- Job: stiffen the deck of a field robot's bridge, where implements are bolted on.
- The bridge is an inverted channel of 4 mm 5052 sheet, 324 mm wide inside, with an inside bend radius of 5 mm where deck meets sides.
- The stiffener stands across the channel, against the deck's underside, in a plain strip between rows of holes and windows.
- Worst load: half of a 3,530 N payload at the middle of one stiffener.
- Cables cross beneath, from 53 mm below the deck's underside.
- Outdoors; water gets into the channel and must not be trapped.
- 600 a year.

Treated as a simple beam across 324 mm, the rib sees 1,765 x 324 / 4 = 143 N m. A flat plate on edge, 4 mm thick and 50 mm deep, has a section modulus of 1,667 mm³, so it carries that at 86 MPa with no help from the deck. 5052-H32 typically yields at 193 MPa, and at about 90 MPa where welding has softened it. It welds to the channel without a change of alloy. The 50 mm depth also stays above the cables.

It is laser cut flat, with no bends, and welded in before powder coating. The length is 323.4 mm, which leaves 0.3 mm at each end for fitting up. The upper corners are cut off by 8 mm. That clears the channel's bend radius and leaves a drain at each end. The lower corners are rounded to 3 mm.

The part in CadQuery (millimetres):

```python
"""Deck rib. Welded across the bridge, under its deck; the origin is in the middle of its top edge."""

import cadquery as cq

WALL = 4
PLAY = 0.15  # for welding; the rib stops short of the channel's side by twice this at each end
FOLD_PLAY = 0.5
END_W = 341
CENTRE_W = END_W - 2 * (WALL + FOLD_PLAY)
DECK_RIB_H = 50

y, cut = CENTRE_W / 2 - WALL - 2 * PLAY, 8
rib = (
    cq.Workplane("XY")
    .polyline([
        (y, -DECK_RIB_H), (y, -cut), (y - cut, 0),
        (cut - y, 0), (-y, -cut), (-y, -DECK_RIB_H),
    ])
    .close()
    .extrude(WALL / 2, both=True)
    .edges("|Z").edges("<Y")
    .fillet(3)
)

result = rib
```
